Two ties, one in front and one behind, join the side plates of a humanoid's pelvis into a box; at 40 robots a year that makes 80. In the tie's plane, with y across from the middle and z up from the hip axis, the side plates' edges span y = 45 to 58 on each side and have M5 threads, 10.5 mm deep, at y = ±51.5, z = 42 and 84, while the deck above starts at z = 104. The body cover fixes to each tie with M3 screws at y = ±32, z = 64, and a motion sensor sits on the front one, on M3 screws at y = ±14, z = 40, with a lead that must get inside the box; taking half of a hip drive's 220 N m peak, each tie bends in its own plane with 110 N m.

A flat plate is stiffest in the plane where the load acts, so the tie is 116 x 70 mm, cut from 7 mm of 7075 and flush with the outer faces of the side plates. All holes go through from one side, and front and back are the same part.

At each end two M5 screws, 42 mm apart, take the 110 N m: 110 / 0.042 = 2.6 kN each. Their 5.5 mm holes leave that to friction: an M5 of class 12.9 clamps with about 12 kN, which at a friction of 0.15 holds 1.8 kN. So with screws alone the tie slips at peak torque, 0.8 kN short at each screw, until the screws bear on the holes' walls with 75 MPa. Each end therefore also has two hardened 5 x 16 mm dowels, at y = ±51.5, z = 50 and 76, flush with the tie's outer face. They take 110 / 0.026 = 4.2 kN each, or 121 MPa on the hole's wall in the tie. Their holes go through the tie and 10 mm deep into the side plate, and both are reamed in one pass with the box screwed together, before the drives go in; from then on each tie keeps its place. The side plates' holes, two in the front edge and two in the rear edge of each, are asked of their designer. An M5x16 screw through 7 mm has 9 mm left in the side plate's thread.

A window of 42 x 30 mm lets the sensor's lead through and saves weight. The strips above and below it are 10 and 30 mm high, with centres 50 mm apart. The moment puts 110 / 0.05 = 2.2 kN into each, or 31 MPa in the thinner one. The top edge at z = 98 stays 6 mm below the deck.

CAD program (CadQuery, mm):

```python
"""Pelvis tie."""

import cadquery as cq

RIGHT, LEFT = -1, 1
HIP_FACE = 79
CLEARANCE = {2: 2.4, 2.5: 2.9, 3: 3.4, 4: 4.5, 5: 5.5, 6: 6.6}  # ISO 273 medium
LARGE = dict(bearing=13, flange=8, ring=13)
TIE_T = 7
TIE_Z = (28, 98)
TIE_SCREWS_Z = (42, 84)
TIE_DOWELS_Z = (50, 76)
TIE_DOWEL = 5


def box(u0, u1, v0, v1, radius):
    """A plate of the tie's thickness, drawn in y, z, with rounded corners."""
    return (
        cq.Workplane("YZ")
        .center((u0 + u1) / 2, (v0 + v1) / 2)
        .rect(u1 - u0, v1 - v0)
        .extrude(TIE_T)
        .edges("|X")
        .fillet(radius)
    )


def ring_span(drive, face):
    """Where a link's ring lies along the drive's axis, if the output face is at face."""
    ring_front = face - drive["bearing"] - drive["flange"]
    return ring_front - drive["ring"], ring_front


PELVIS_SIDE_Y = ring_span(LARGE, HIP_FACE)
TIE_SEATS = [(side * sum(PELVIS_SIDE_Y) / 2, z) for side in (RIGHT, LEFT) for z in TIE_SCREWS_Z]
TIE_DOWEL_SEATS = [(side * sum(PELVIS_SIDE_Y) / 2, z) for side in (RIGHT, LEFT) for z in TIE_DOWELS_Z]
IMU_Z = 40
IMU_SEATS = [(y, IMU_Z) for y in (-14, 14)]
PELVIS_SEATS = [(y, 64) for y in (-32, 32)]

tie = (
    box(-PELVIS_SIDE_Y[1], PELVIS_SIDE_Y[1], *TIE_Z, 6)
    .cut(box(-21, 21, 58, 88, 8))
    .copyWorkplane(cq.Workplane("YZ", origin=(TIE_T, 0, 0)))
    .pushPoints(TIE_SEATS)
    .hole(CLEARANCE[5])
    .pushPoints(TIE_DOWEL_SEATS)
    .hole(TIE_DOWEL)  # reamed H7 together with the side plates
    .pushPoints(PELVIS_SEATS + IMU_SEATS)
    .hole(3)
)

result = tie
```
